- A small refrigeration unit rejects 310 W through six copper tubes. This part passes that heat from the tubes to the air.
- Tubes: 8 mm outside, parallel, in one upright row at 25 mm pitch. They are pushed in from one end and then expanded.
- Datum: the middle of the tube row. Upright steel walls stand 118 mm apart across the tubes. The floor is 80 mm below and insulation 80.5 mm above.
- Air crosses the row from front to back at about 92 m³/h. The fan's screw ends reach to 19.5 mm behind the tubes' axes, and a frame stands 36.5 mm in front.
- The air is dusty. Staff brush the part clean from the front, so leave room for a brush.
- 2,000 units a year, one in each.

Bare tubes have too little surface to give 310 W to slow air, so the tubes carry a stack of stamped aluminium fins.

- **Surface:** 41 fins of 34 × 150 mm have 0.39 m² on both faces, tube holes taken off. That makes 310 / 0.39 = 795 W/m². At an assumed 35 W/m²K the fins run some 23 K above the air, which a test must confirm.
- **Spacing:** a 2.8 mm pitch with 0.2 mm sheet leaves gaps of 2.6 mm. Twice as many fins would leave 1.2 mm, which dust bridges sooner and a brush hardly enters.
- **Collars:** each hole has a drawn collar as high as the pitch. Stacked collars set the spacing without other parts and cover the tube, so heat enters along its whole length in the pack. Expanding the tube presses it against them. The holes are 8.1 mm, since 8 mm, the same as the tubes, would leave no play to push these through 41 fins. The tubes must be expanded beyond 8.1 mm to grip.
- **Depth:** 34 mm stays 2.5 mm clear of the fan's screws and leaves 19.5 mm in front for the brush.

CAD program (CadQuery, mm):

```python
"""Fin pack.

z runs along the tubes from the first fin, which lies 56 mm to one side of the datum;
y is up and x points to the front. The last fin's collars are left out.
"""

import cadquery as cq

BIG_TUBE = 8
HOLE_D = BIG_TUBE + 0.1  # play to push the tubes in before they are expanded
TUBE_R = 12.5
FAN_Z = 87.5
FIN_W = 34
FIN_H = 150
FIN_T = 0.2
FIN_PITCH = 2.8
FINS = 41
PASSES = [FAN_Z + 2 * TUBE_R * (k - 2.5) for k in range(6)]

FIN_HOLES = [(0, z - FAN_Z) for z in PASSES]

fins = (
    cq.Workplane("XY")
    .pushPoints([(0, 0, FIN_PITCH * k) for k in range(FINS)])
    .box(FIN_W, FIN_H, FIN_T, centered=(True, True, False))
)
collars = (
    cq.Workplane("XY")
    .pushPoints(FIN_HOLES)
    .circle(HOLE_D / 2 + FIN_T)
    .extrude(FIN_PITCH * (FINS - 1))
)
holes = (
    cq.Workplane("XY")
    .pushPoints(FIN_HOLES)
    .circle(HOLE_D / 2)
    .extrude(FIN_PITCH * FINS, both=True)
)
pack = fins.union(collars).cut(holes)

result = pack
```
